Front frame of a robot's portrait display. Zero is the glass's centre on the front face; y sideways, z up, depth rearward, mm.

- Touch glass 170 × 258 × 1.1, bonded in flush; the LCD on its back is 143 × 228, centred at z −1.5.
- Rear housing: 175 × 263, meets the frame at depth 6; at the chin the seam slopes back with the chin's face, 2.4 behind it. Six 2.2 mm thread-forming screws come from behind at (±69, −122.5), (±76.5, −4.5) and (±76.5, 107.5), 6.5 long, their heads seated at depth 10.4 on 1.3 mm floors that meet the frame's bosses at 9.1.
- Main camera: board 40 × 7, 6 mm lens, at z 119.5. It looks through the glass.
- Microphone in an 8 mm rubber boot at the same height, 40 to the viewer's right. The glass has a 1.5 mm hole in front of it.
- Floor camera: board 24 × 9, 6 mm lens, at z −140, looking 18° down, in a chin 68 wide.
- Fingers press the glass.
- 2,000 a year, painted.

The glass leaves only 2 mm of frame all round, so the frame must be tough as well as neat: PC-ABS, moulded and painted.

The glass lies in a pocket 1.3 deep with 0.25 to spare on each side. It sits on 0.2 mm tape, and in a pocket only as deep as its own 1.1 it would stand 0.2 proud. Behind it a 1.3 mm ledge takes the bond and the press of fingers, with a 144 × 229 opening for the LCD. The front edge is rounded by 1.2.

Six bosses reach back to depth 9.1. Their blind pilots stop short of the ledge, so no screw can reach the glass. Since the screws come from behind, glass, cameras and microphone lift off with the frame.

Both lenses get 6.2 mm holes. Pairs of low ribs keep each camera's board square, because a board turned on its round lens would tilt the picture. A cup slightly smaller than the boot grips the microphone, behind a 1.5 mm port.

The mould parts on the seam with the housing and is gated at the side.

CAD program (build123d, mm):

```python
"""Bezel. The origin lies on the axis about which the display tilts on its mast: 64 behind the front face and 34.5 below the glass's centre. x points rearward, z up, and -y to the viewer's right."""

import math
from functools import cache
from build123d import *

SIDES = (-1, 1)
UP = (Align.CENTER, Align.CENTER, Align.MIN)
DRAFT = 1


def tan(degrees):
    return math.tan(math.radians(degrees))


POD_MAST_X = 32  # mast behind the tilt axis
TILT_LIMIT = 30
MAST_HALF_D = 14
SCREEN_FRONT, SCREEN_SEAM, SCREEN_BACK = -64, -58, -48
SCREEN_TOP, SCREEN_BOTTOM = 166, -97
SCREEN_W = 175
SCREEN_CORNER, SCREEN_CHAMFER, SCREEN_WALL = 12, 15, 2
BULGE_BACK, BULGE_ROOT, BULGE_TOP, BULGE_W = -31, -27, -56, 146
CHIN = [(-61, -90), (-61, -97), (-54, -119), (-51, -119), (-31.5, -108), (-31.5, -88)]  # x, z
CHIN_HALF = 34
SCOOP_R = 30  # clears the mast at full tilt
BEZEL_ROUND = 1.2
BACK_BLEND = 14
BULGE_BLEND = 3
ROOT_R = 0.75  # at the roots of lips, thin walls and small bosses; other walls meet in a radius of half their thickness
PILOT = {2.2: 1.75, 2.9: 2.3, 3.5: 2.8}  # holes for thread-forming screws
GLASS = (170, 258)
GLASS_T = 1.1
BOND_T = 0.2  # the tape between glass and ledge
LCD = (143, 228)
LCD_Z = 33
BEZEL_SCREWS = [(side * y, z) for y, z in ((69, -88), (76.5, 30), (76.5, 142)) for side in SIDES]
BEZEL_JOINT = -54.9
CAMERA, CAMERA_Z, DOWN_CAMERA = (40, 7), 154, (24, 9)
CAMERA_RIB, CAMERA_PLAY = (1, 1.6), 0.05
MICROPHONE_Y = -40
MICROPHONE_PORT = 1.5
BOOT_D = 8
REARWARD = Rot(0, 90, 0)


def outline(points, radius=0):
    """A polygon, with its corners rounded if a radius is given. A point's third number is a radius for that corner alone."""
    turn = sum(a[0] * b[1] - b[0] * a[1] for a, b in zip(points, [*points[1:], points[0]]))
    with BuildSketch() as sketch:
        Polygon(*[point[:2] for point in (points if turn > 0 else points[::-1])], align=None)
        if radius:
            fillet(sketch.vertices(), radius)
        for x, y, own in (point for point in points if len(point) == 3):
            fillet(sketch.vertices().sort_by_distance((x, y, 0))[0], own)
    return sketch.sketch


def turned(profile):
    """A profile (r, z) revolved about z."""
    with BuildPart() as body:
        revolve(Plane.XZ * outline(profile), Axis.Z)
    return body.part


def across(profile, half):
    """A profile (x, z) extruded to both sides."""
    with BuildPart() as body:
        extrude(Plane.XZ * outline(profile), half, both=True)
    return body.part


def block(x0, x1, y0, y1, z0, z1, draft=DRAFT):
    """A block that has these sizes at z0 and narrows toward z1."""
    less = 2 * abs(z1 - z0) * tan(draft)
    with BuildPart() as body:
        for z, off in ((z0, 0), (z1, less)):
            with BuildSketch(Plane.XY.offset(z)), Locations(((x0 + x1) / 2, (y0 + y1) / 2)):
                Rectangle(abs(x1 - x0) - off, abs(y1 - y0) - off)
        loft(ruled=True)
    return body.part


def post(d, z0, z1, draft=DRAFT):
    """A boss or core pin that is d across at its tip z0 and widens toward its root z1."""
    return turned([(0, z0), (d / 2, z0), (d / 2 + abs(z1 - z0) * tan(draft), z1), (0, z1)])


def inside_corners(shape, least=50):
    """The edges at which two faces fold toward each other by more than that angle."""
    faces_at = {}
    for face in shape.faces():
        for edge in face.edges():
            faces_at.setdefault(edge, []).append(face)
    folds = [(edge, *[face.normal_at(edge @ 0.5) for face in faces]) for edge, faces in faces_at.items() if len(faces) == 2]
    return ShapeList(edge for edge, a, b in folds if a.get_angle(b) > least and a.cross(b).dot(edge % 0.5) < 0)


def screen_plate(x, width, z0, z1, radius):
    """A rounded rectangle that faces along x."""
    with BuildSketch(Plane.YZ.offset(x)) as plate, Locations((0, (z0 + z1) / 2)):
        RectangleRounded(width, z1 - z0, radius)
    return plate.sketch


@cache
def display_skin(inset=0.0):
    """The display: a slab with a chamfered back, the speaker bulge and the camera chin."""
    slab = [(SCREEN_FRONT + inset, inset + 0.3), (SCREEN_SEAM - 1.5, inset), (SCREEN_SEAM + 1.5 - inset / 2, inset),
            (SCREEN_BACK - inset, SCREEN_CHAMFER + inset / 4)]
    with BuildPart() as chin:
        with BuildSketch(Plane.XZ):
            add(outline(CHIN))
            if inset:
                offset(amount=-inset, kind=Kind.INTERSECTION)
        extrude(amount=CHIN_HALF + 5, both=True)
        add(REARWARD * block(0, 200, inset - CHIN_HALF, CHIN_HALF - inset, SCREEN_FRONT, 0), mode=Mode.INTERSECT)
    with BuildPart() as bulge:
        root = screen_plate(SCREEN_SEAM - 1, SCREEN_W - 2 - 2.4 * inset, SCREEN_BOTTOM + 0.5 + inset, BULGE_ROOT - 1.4 * inset, SCREEN_CORNER - inset)
        back = screen_plate(BULGE_BACK - inset, BULGE_W - 1.2 * inset, SCREEN_BOTTOM + 1.2 + inset, BULGE_TOP - 0.4 * inset, 8 - inset)
        loft([root, back], ruled=True)
        fillet(bulge.edges().group_by(Axis.X)[-1], BULGE_BLEND - inset)
    with BuildPart() as body:
        loft([screen_plate(x, SCREEN_W - 2 * less, SCREEN_BOTTOM + less, SCREEN_TOP - less, max(SCREEN_CORNER - less, 6)) for x, less in slab], ruled=True)
        fillet(body.edges().group_by(Axis.X)[-1], BACK_BLEND - inset)
        add(bulge.part)
        add(chin.part)
        with Locations(Rot(0, TILT_LIMIT + 1, 0) * Pos(POD_MAST_X - MAST_HALF_D + SCOOP_R, 0, -110)):
            Cylinder(SCOOP_R + inset, 100, mode=Mode.SUBTRACT)
    return body.part


def facing_front(x, y=0, z=0):
    """In the display, with z toward the viewer and y up."""
    return Location(Plane((x, y, z), (0, -1, 0), (-1, 0, 0)))


CHIN_LEAN = math.degrees(math.atan2(CHIN[2][0] - CHIN[1][0], CHIN[1][1] - CHIN[2][1]))
CHIN_FACE = facing_front(CHIN[1][0], 0, CHIN[1][1]) * Rot(CHIN_LEAN, 0, 0) * Pos(0, -9, 0)


def before_seam():
    """All that lies in front of the seam between bezel and back."""
    knee = SCREEN_BOTTOM - 1.5
    return across([(SCREEN_SEAM, 250), (SCREEN_SEAM, knee), (SCREEN_SEAM + 100 * tan(CHIN_LEAN), knee - 100), (-150, knee - 100), (-150, 250)], 200)


def glass_recess():
    middle = (SCREEN_TOP + SCREEN_BOTTOM) / 2
    with BuildPart() as recess:
        with BuildSketch(facing_front(SCREEN_FRONT + GLASS_T + BOND_T, 0, middle)):
            RectangleRounded(GLASS[0] + 0.5, GLASS[1] + 0.5, SCREEN_CORNER - 2.3)
        extrude(amount=GLASS_T + BOND_T + 1)
    return recess.part


BEZEL_INSIDE = SCREEN_FRONT + GLASS_T + 1.5  # behind the glass: tape and ledge
BOOT_SEAT = facing_front(BEZEL_INSIDE, MICROPHONE_Y, CAMERA_Z)


def camera_ribs():
    """A pair of ribs keeps each camera's board square to the display."""
    (wide, high), chin = CAMERA_RIB, (CHIN_FACE * Pos(0, 0, -SCREEN_WALL)).position
    edge, end = CAMERA[1] / 2 + CAMERA_PLAY, DOWN_CAMERA[0] / 2 + CAMERA_PLAY
    with BuildPart() as ribs:
        for side in SIDES:
            add(facing_front(BEZEL_INSIDE, 0, CAMERA_Z) * block(-CAMERA[0] / 2, CAMERA[0] / 2, side * edge, side * (edge + wide), 0.3, -high))
            add(facing_front(*chin) * block(side * end, side * (end + wide), -4, 4, high, -1.5 * high) & display_skin(SCREEN_WALL / 2))
    return ribs.part


@cache
def make_bezel():
    with BuildPart() as bezel:
        add(display_skin())
        add(before_seam(), mode=Mode.INTERSECT)
        fillet(bezel.edges().group_by(Axis.X)[0], BEZEL_ROUND)
        add(display_skin(SCREEN_WALL) & block(BEZEL_INSIDE, 0, -100, 100, -150, 200, 0), mode=Mode.SUBTRACT)
        with Locations(*[facing_front(BEZEL_JOINT, y, z) for y, z in BEZEL_SCREWS]):
            add(post(4.6, 0, BEZEL_JOINT - BEZEL_INSIDE + 0.5))
            Cylinder(PILOT[2.2] / 2, 5.9, align=UP, mode=Mode.SUBTRACT)
        fillet(inside_corners(bezel.part).group_by(Axis.X, tol_digits=2)[0], ROOT_R)
        add(camera_ribs())
        add(glass_recess(), mode=Mode.SUBTRACT)
        with Locations(facing_front(BEZEL_INSIDE, 0, LCD_Z)):
            Box(LCD[0] + 1, LCD[1] + 1, 4, mode=Mode.SUBTRACT)
        with Locations(facing_front(BEZEL_INSIDE, 0, CAMERA_Z), CHIN_FACE):
            Cylinder(3.1, 6, mode=Mode.SUBTRACT)
        with Locations(BOOT_SEAT):
            r = BOOT_D / 2 - 0.1  # the cup squeezes the microphone's boot
            add(turned([(r, 0.3), (r + 0.05, -2.5), (r + 0.35, -3), (r + 1.2, -3), (r + 1.3, 0.3)]))
            Cylinder(MICROPHONE_PORT / 2, 6, mode=Mode.SUBTRACT)
    return bezel.part


result = make_bezel()
```
